Six joints of a toy robot click as a child turns them, in either direction. Each has a wheel on its shaft; please design what presses on it. With six in each toy, that is 600,000 a year.

From the wheel's axis: the wheel, which is of plain acetal, has a radius of 6.5 mm and is 4.2 mm long. It has twelve notches, 0.5 deep and rounded to a radius of 1.5. Beside it is a pocket 21.3 mm long and 4.2 wide. At each end of the pocket a ledge faces the wheel at 8.0 mm from the axis. The ledges are 18 mm apart, with free space between and behind. At two of the joints a wall in front of the ledges leaves a slot 1.05 mm thick; at the other four the front is open.

The click must hold an arm whose weight turns it with 2.4 N·mm, yet a baby's fingers, good for about 40 N·mm, must overcome it. It works dry and for the life of the toy.

A straight leaf that rests on both ledges does the whole job in one piece, without a separate spring. It is symmetrical, so it clicks the same both ways and cannot be fitted end for end wrongly.

The leaf is 21 mm long, 4 wide and 0.9 thick, or 0.7 at its ends. A round nose of 1.2 mm radius in its middle fits the notches. In a notch it is bent by 0.2 mm, so it never rattles; on the crest by 0.7 mm. The strain there is 6 × 0.9 × 0.7 / 18² = 1.2 %, or about 32 MPa in acetal, roughly half its yield. Acetal also springs back well. But the wheel is acetal too, and plain acetal that runs dry on itself squeaks and wears. The leaf is therefore moulded in an acetal grade with silicone in it, which is nearly as stiff.

At about 5.4 N/mm the nose presses with 1.1 N in the notch and 3.8 N on the crest. I estimate 10 to 20 N·mm at the shaft, between the two limits; the feel is to be tested. The leaf is injection moulded.

On the crest the leaf's ends, which reach 1.5 mm past the edges of the ledges, tip toward the wheel by 1.5 × 3 × 0.7 / 18 = 0.18 mm. At the full 0.9 mm the two slots would leave them only 0.15 mm, so the ends would bind there and stiffen the leaf. Past the ledges' edges the leaf is therefore only 0.7 mm thick, thinned on the side toward the wheel, which leaves the ends 1.05 − 0.7 = 0.35 mm. They carry no bending, so the leaf's strain and stiffness stay as above.

The part in build123d (millimetres):

```python
"""Pawl, moulded in acetal with silicone in it."""

from functools import cache
from build123d import *

KEY_L = 4.2
CLICK_R = 6.5
CLICK_DEPTH = 0.5
PAWL_L = 21
PAWL_SPAN = 18  # between the ledges
PAWL_T = 0.9
PAWL_END_T = 0.7  # past the ledges' edges, where the ends tip toward the wheel
PAWL_BACK = 8
PAWL_NOSE = 1.2
PAWL_PRELOAD = 0.2
PAWL_GAP = 0.1
CUT = Mode.SUBTRACT


@cache
def make_pawl():
    """A leaf that rests on both ends; its nose presses into the notches of a click wheel, whose axis is Z."""
    with BuildPart() as pawl:
        with BuildSketch(Plane.XY.offset(-PAWL_GAP)):
            with Locations((0, CLICK_R - CLICK_DEPTH - PAWL_PRELOAD + PAWL_NOSE)):
                Circle(PAWL_NOSE)
            with Locations((0, PAWL_BACK)):
                Rectangle(PAWL_SPAN, PAWL_T, align=(Align.CENTER, Align.MAX))
                Rectangle(PAWL_L, PAWL_END_T, align=(Align.CENTER, Align.MAX))
                Rectangle(PAWL_L, 1, align=(Align.CENTER, Align.MIN), mode=CUT)
        extrude(amount=2 * PAWL_GAP - KEY_L)
    return pawl.part


result = make_pawl()
```
